Each front arm of a small drone is a channel open below; this piece closes it, carries the lower rotor bearing and is the front landing foot. Measured from the arm's hinge axis along the arm, with z = 0 at its top, the opening is 8.6 mm wide (6.6 mm near the hinge), its rim is at z = -11.3, and it ends in a 16 mm round bore about the rotor axis at x = 70. Outside y = ±3.5, two pockets under the pod's ledge widen the bore toward the tip, to a 15.7 mm circle about x = 72.9. Screw bosses with cored holes end at z = -8.9, at (29, 0), (59.7, ±5.9) and (79.35, 0); at the last three the arm's rim is notched up to there, 4.8 mm wide, for lugs. The 3 mm bush has its flange seat at z = -7.7 and must line up with one above. An 8 mm motor lies at z = -5.4 from x = 45.3 to 61.3 and must be held up in the arm and cooled. Its pinion, 3.4 mm across, reaches to x = 64.7 and must run free; its pair of 0.7 mm leads runs back to the hinge and must be gripped on the way. The floor is at z = -43.7, and a hard landing pushes up there with 15 N. Two go on each drone, 400,000 a year.

Foot, bearing and lid are one ABS moulding, so a landing load goes straight into the pod without another joint. The plate is 1.05 mm thick and lies flush with the arm's rim.

The bush must line up with its partner, and screws in clearance holes can't ensure that. A ring, 0.12 mm a side smaller than the pod's bore, therefore carries six small ribs that stand 0.02 mm proud of the bore and crush as the cover goes in. The ring also takes the foot's sideways knocks, led there by a cross rib, and two gussets lead them on to the screw ears.

The foot is a flat blade, 11.2 x 6.2 mm at the top and 5.4 x 3.4 mm at the floor, 32.4 mm long. It is cored from above down to z = -32, which lessens sink but doesn't end it: the wall toward the hinge is 2.5 mm thick, and the last 11.7 mm are solid, up to 4.4 mm thick. Sink marks there and a longer cooling time are the price.

Two saddles press the motor into the arm as the screws draw up. Slots 2.2 mm wide let its cooling air out.

CAD program (build123d, mm):

```python
"""Front arm cover."""

import math
from build123d import *

WALL = 0.95
ARM_WALL = 0.9
ARM_FLOOR = 1.05
PLAY = 0.1  # a side, between mouldings
DRAFT, CORE_DRAFT = 1.0, 0.8
SCREW_HEAD_D = 2.7
CLEAR_D = 1.6
WELL_D = 3.1
ARM_LENGTH = 70
FRONT_PIVOT = (19.5, -36.5, 43.7)  # z is the top of the arm
ARM_HALF = 5.2
ARM_DEPTH = 11.3
ROOT_WALL, ROOT_RUN = 1.9, {True: (11, 17), False: (13, 27)}  # the walls of front and rear arms thin out between these places
REAR_ROOT_DEPTH, RAMP_FROM, RAMP_TO = 7, 21, 25
POD_R = 8.9
BUSH_BOSS_D = 5
BULGE = 2.9
BAY_Y = 3.5  # the ledge is cored out from here
EAR_X = ARM_LENGTH - 10.3
EAR_Y = 5.9
EAR_D = 4.6
EAR_TOP = -8.9
BEAM_SCREW_X, TIP_SCREW_X, CLIP_X, SCREW_SEAT = 29, ARM_LENGTH + 9.35, 9.2, EAR_TOP - 1.2
ARM_SCREWS = [(EAR_X, EAR_Y), (EAR_X, -EAR_Y), (BEAM_SCREW_X, 0), (TIP_SCREW_X, 0)]
COVER_RIB_Y, COVER_RIB_TOP, SADDLE_TOP = 3.5, -8.2, -7.9
SPIGOT_TOP, SPIGOT_T, SPIGOT_PLAY = {True: -6.6, False: -8.6}, 1.05, 0.12  # the cover's ring in the pod's bore; the front one takes the peg's knocks
CRUSH_ANGLES, CRUSH_D, CRUSH_GRIP = (22, 90, 138), 1, 0.02  # ribs on the ring that centre it
OUTLETS, OUTLET_W = [(16, 9, 1), (40, 16, 2), (54.5, 6, 2)], 2.2  # x, length and number; for the air that cools the motor
LEAD_GRIP = 1.2
VENT_X = ARM_LENGTH - 17.7
VENT_PITCH = 4.8
PEG_TOP, PEG_FOOT = (3.2, 6.2, 11.2), (2.3, 3.4, 5.4)  # offset from the rotor axis, thickness, width
MOTOR_D = 8
MOTOR_L = 16
MOTOR_FACE, MOTOR_Z = ARM_LENGTH - 8.7, -5.4
CRADLES = (VENT_X - VENT_PITCH / 2, MOTOR_FACE - 0.5)
MOTOR_GRIP = 0.08  # the arm's cradles and the cover's saddles close this much on the can
MODULE = 0.3
PINION_TEETH = 9
PINION_SHIFT = 0.2
BUSH_D = 3
LOWER_BUSH_Z = -7.7
BUSH_GRIP = 0.03


def tan(degrees):
    return math.tan(math.radians(degrees))


def polar(r, degrees, centre=(0, 0)):
    return centre[0] + r * math.cos(math.radians(degrees)), centre[1] + r * math.sin(math.radians(degrees))


def oblong(x, y, w, l, r=0):
    return [(x - w / 2, y - l / 2, r), (x + w / 2, y - l / 2, r), (x + w / 2, y + l / 2, r), (x - w / 2, y + l / 2, r)]


def outline(corners, z=0, inset=0):
    """A closed wire through corners (x, y, radius), set in by inset."""
    points = [Vector(c[0], c[1], z) for c in corners]
    hand = math.copysign(1, sum(a.cross(b).Z for a, b in zip(points, points[1:] + points[:1])))
    ends = []
    for k, p in enumerate(points):
        a, b = (p - points[k - 1]).normalized(), (points[(k + 1) % len(points)] - p).normalized()
        turn = math.atan2(a.cross(b).Z, a.dot(b))
        left = Vector(-a.Y - b.Y, a.X + b.X).normalized()
        p += left * (hand * inset / math.cos(turn / 2))
        r = corners[k][2] if len(corners[k]) > 2 else 0
        r = r and max(r - inset * hand * math.copysign(1, turn), 0.2)
        reach = r * abs(math.tan(turn / 2))
        ends.append((p - a * reach, r and p + left * math.copysign(r / math.cos(turn / 2) - r, turn), p + b * reach))
    edges = []
    for (start, middle, end), following in zip(ends, ends[1:] + ends[:1]):
        if middle:
            edges.append(Edge.make_three_point_arc(start, middle, end))
        edges.append(Edge.make_line(end, following[0]))
    return Wire(edges)


def ruled(*sections):
    return Solid.make_loft(list(sections), ruled=True)


def prism(corners, z0, z1, draft=DRAFT, inset=0, plane=Plane.XY):
    """An outline at z0 extruded to z1, narrowing by the draft."""
    if not draft:
        return Solid.extrude(plane * Face(outline(corners, z0, inset)), plane.z_dir * (z1 - z0))
    return ruled(plane * outline(corners, z0, inset), plane * outline(corners, z1, inset + abs(z1 - z0) * tan(draft)))


def pin(x, y, d, z0, z1, draft=DRAFT, plane=Plane.XY):
    """A round boss or core pin, d across at z0, narrowing toward z1."""
    base, h = Plane(plane.from_local_coords((x, y, z0)), plane.x_dir, plane.z_dir * math.copysign(1, z1 - z0)), abs(z1 - z0)
    return Solid.make_cone(d / 2, d / 2 - h * tan(draft), h, base) if draft else Solid.make_cylinder(d / 2, h, base)


def block(x0, x1, y0, y1, z0, z1):
    return Solid.make_box(x1 - x0, y1 - y0, z1 - z0, Plane((x0, y0, z0)))


def rib(x0, x1, y0, y1, z0, z1, draft=CORE_DRAFT):
    return prism([(x0, y0), (x1, y0), (x1, y1), (x0, y1)], z0, z1, draft)


def stroke(points, width):
    """The outline of a line of that width along points."""
    points, sides = [Vector(p) for p in points], []
    for k, p in enumerate(points):
        a, b = [(points[j + 1] - points[j]).normalized() for j in (max(k - 1, 0), min(k, len(points) - 2))]
        across = Vector(-a.Y - b.Y, a.X + b.X) * (width / 2 / (1 + a.dot(b)))
        sides.append((p - across, p + across))
    return [(p.X, p.Y) for p in [s[0] for s in sides] + [s[1] for s in reversed(sides)]]


def common(first, *others):
    for other in others:
        first = Compound((first & other).solids())
    return first


def union(first, *others):
    return Compound(first.fuse(*others).solids())


def less(first, *others):
    return Compound(first.cut(*others).solids())


def blended(shape, radius, chosen):
    """The shape with the chosen edges rounded."""
    solid = shape.solid()
    return solid.fillet(radius, [e for e in solid.edges() if chosen(e.bounding_box())])


SIDE = Plane.YZ  # sketches of y and z, extruded along x
AHEAD = Plane.XZ  # sketches of x and z, extruded toward -y


def under_ramp(lift=0):
    """All that lies under the thin root of a rear arm."""
    run = lift * 0.5
    return prism([(-20, lift - REAR_ROOT_DEPTH), (RAMP_FROM + run, lift - REAR_ROOT_DEPTH), (RAMP_TO + run, lift - ARM_DEPTH), (RAMP_TO + run, -30),
                  (-20, -30)], -20, 20, 0, plane=AHEAD)


def channel_outline(front):
    narrow, wide, (start, end) = ARM_HALF - ROOT_WALL, ARM_HALF - ARM_WALL, ROOT_RUN[front]
    half = [(-narrow - 0.2, narrow, narrow - 0.1), (start, narrow), (end, wide), (ARM_LENGTH, wide)]
    return [*half, *((p[0], -p[1], *p[2:]) for p in reversed(half))]


def bays(wall, top):
    """The two pockets under the pod's ledge."""
    middle = rib(ARM_LENGTH, ARM_LENGTH + 20, ARM_WALL - wall - BAY_Y, BAY_Y + wall - ARM_WALL, -ARM_DEPTH, 0, -CORE_DRAFT)
    return less(pin(ARM_LENGTH + BULGE, 0, 2 * (POD_R - wall) - 0.3, -ARM_DEPTH, top), middle)


def ear(y, play=0):
    """The lug of the lower cover beside the pod."""
    side = math.copysign(1, y)
    d = EAR_D + 2 * play
    return prism([(EAR_X - d / 2, side * 3), (EAR_X + d / 2, side * 3), (EAR_X + d / 2, y + side * d / 2, d / 2 - 0.1),
                  (EAR_X - d / 2, y + side * d / 2, d / 2 - 0.1)], -ARM_DEPTH, EAR_TOP)


def tip_lug(play=0):
    """The lug of the lower cover under the pod's tip."""
    half, start, end = EAR_D / 2 + play, TIP_SCREW_X - 2.4, TIP_SCREW_X + SCREW_HEAD_D / 2 + play
    return prism([(start, -half), (end, -half, 1.4), (end, half, 1.4), (start, half)], -ARM_DEPTH, EAR_TOP)


def motor_seat():
    return pin(0, MOTOR_Z, MOTOR_D - MOTOR_GRIP, MOTOR_FACE - MOTOR_L, MOTOR_FACE + 0.2, 0, SIDE)


def bush_seat(z0, z1):
    return pin(ARM_LENGTH, 0, BUSH_D - BUSH_GRIP, z0, z1, 0)


def domed(post):
    """A round post with its top rounded over."""
    box = post.bounding_box()
    return blended(post, 0.35 * box.size.X, lambda edge: edge.min.Z > box.max.Z - 0.1)


def peg_section(share):
    offset, thick, wide = (a + (b - a) * share for a, b in zip(PEG_TOP, PEG_FOOT))
    return outline(oblong(ARM_LENGTH + offset, 0, thick, wide, 0.45 * thick), -ARM_DEPTH - share * (FRONT_PIVOT[2] - ARM_DEPTH))


def peg_room():
    return ruled(outline(oblong(ARM_LENGTH + 3.95, 0, 2.7, 8.2, 1.2), ARM_FLOOR - ARM_DEPTH), outline(oblong(ARM_LENGTH + 3.4, 0, 1, 4.6, 0.4), -32))


def cover_wells():
    """Room for the screw heads: a well at each, and a step under the tip."""
    tip = block(TIP_SCREW_X - 1, TIP_SCREW_X + 20, -EAR_D, EAR_D, -ARM_DEPTH, SCREW_SEAT)
    return [tip, *(pin(x, y, WELL_D - 0.2, -ARM_DEPTH, SCREW_SEAT) for x, y in ARM_SCREWS)]


def spigot(front):
    """The ring that centres the lower bush under the upper one by six crush ribs; it dips under the pinion."""
    bore, top = POD_R - ARM_WALL, SPIGOT_TOP[front]
    d = 2 * (bore - SPIGOT_PLAY)
    with BuildPart() as ring:
        add(pin(ARM_LENGTH, 0, d, -ARM_DEPTH, top, CORE_DRAFT))
        chamfer(ring.edges().group_by(Axis.Z)[-1], 0.3)
        for angle in CRUSH_ANGLES:
            for side in (1, -1):
                add(domed(pin(*polar(bore + CRUSH_GRIP - CRUSH_D / 2, side * angle, (ARM_LENGTH, 0)), CRUSH_D, -ARM_DEPTH, top - 0.1, CORE_DRAFT)))
        add(pin(ARM_LENGTH, 0, d - 2 * SPIGOT_T - 0.1, top, ARM_FLOOR - ARM_DEPTH, 0.5), mode=Mode.SUBTRACT)
        add(pin(0, MOTOR_Z, 2 * PINION_TIP + 1.2, MOTOR_FACE, ARM_LENGTH - 4, 0, SIDE), mode=Mode.SUBTRACT)
    return ring.part


PITCH_R = MODULE * PINION_TEETH / 2
PINION_TIP = PITCH_R + MODULE * (1 + PINION_SHIFT)
front = True

floor, gap, plan = ARM_FLOOR - ARM_DEPTH, PLAY + 0.07, channel_outline(front)
with BuildPart() as part:
    if front:
        add(prism(plan, -ARM_DEPTH, floor, 0, gap))
    else:
        add(less(common(prism(plan, -ARM_DEPTH, 0, 0, gap), union(under_ramp(ARM_FLOOR), block(RAMP_TO, ARM_LENGTH, -9, 9, -20, floor))), under_ramp()))
    add([spigot(front), bays(ARM_WALL + PLAY, floor)])
    add([ear(EAR_Y), ear(-EAR_Y), tip_lug(), pin(BEAM_SCREW_X, 0, WELL_D + 2 * WALL, floor, EAR_TOP)])
    clip = floor if front else ARM_FLOOR - REAR_ROOT_DEPTH
    for side in (1, -1):
        add(prism(oblong(CLIP_X, side * (LEAD_GRIP + 1.2) / 2, 1.3, 1.2), clip, clip + 2.8))  # grips the motor's leads
        add(prism(stroke([(CRADLES[0], side * COVER_RIB_Y), (ARM_LENGTH - 6.6, side * COVER_RIB_Y)], 1.2), floor, COVER_RIB_TOP, 0))
    add([less(block(x - 0.55, x + 0.55, -COVER_RIB_Y - 0.6, COVER_RIB_Y + 0.6, floor, SADDLE_TOP), motor_seat()) for x in (CRADLES[0], EAR_X)])
    add(pin(ARM_LENGTH, 0, BUSH_BOSS_D, floor, LOWER_BUSH_Z))
    with BuildSketch(Plane.XY.offset(-ARM_DEPTH)):
        for x, length, count in OUTLETS:
            with Locations((x, 0)), GridLocations(0, OUTLET_W + 1.2, 1, count):
                SlotOverall(length, OUTLET_W)
    extrude(amount=ARM_DEPTH + clip, mode=Mode.SUBTRACT)
    if front:
        with BuildPart(mode=Mode.ADD) as peg:
            add(ruled(peg_section(0), peg_section(1)))
            fillet(peg.edges().group_by(Axis.Z)[0], 1.1)
        add(peg_room(), mode=Mode.SUBTRACT)
        # A cross rib leads the peg's moment into the ring, and two gussets from there to the ears
        add(block(ARM_LENGTH + 1.5, ARM_LENGTH + 2.55, -7, 7, floor, LOWER_BUSH_Z))
        gusset = [(EAR_X, floor), (EAR_X, SADDLE_TOP), (ARM_LENGTH - 7.2, SPIGOT_TOP[front] - 0.3), (ARM_LENGTH - 6.4, SPIGOT_TOP[front] - 0.3), (ARM_LENGTH - 6.4, floor)]
        motor_room = pin(0, MOTOR_Z, MOTOR_D + 0.2, 0, MOTOR_FACE + 0.1, 0, SIDE)
        add([less(prism(gusset, side * (COVER_RIB_Y - 0.9), side * (COVER_RIB_Y + 0.6), 0, plane=AHEAD), motor_room) for side in (1, -1)])
    add(bush_seat(LOWER_BUSH_Z, floor), mode=Mode.SUBTRACT)
    add([*cover_wells(), *(pin(x, y, CLEAR_D, -ARM_DEPTH, EAR_TOP, 0) for x, y in ARM_SCREWS)], mode=Mode.SUBTRACT)

result = part.part
```
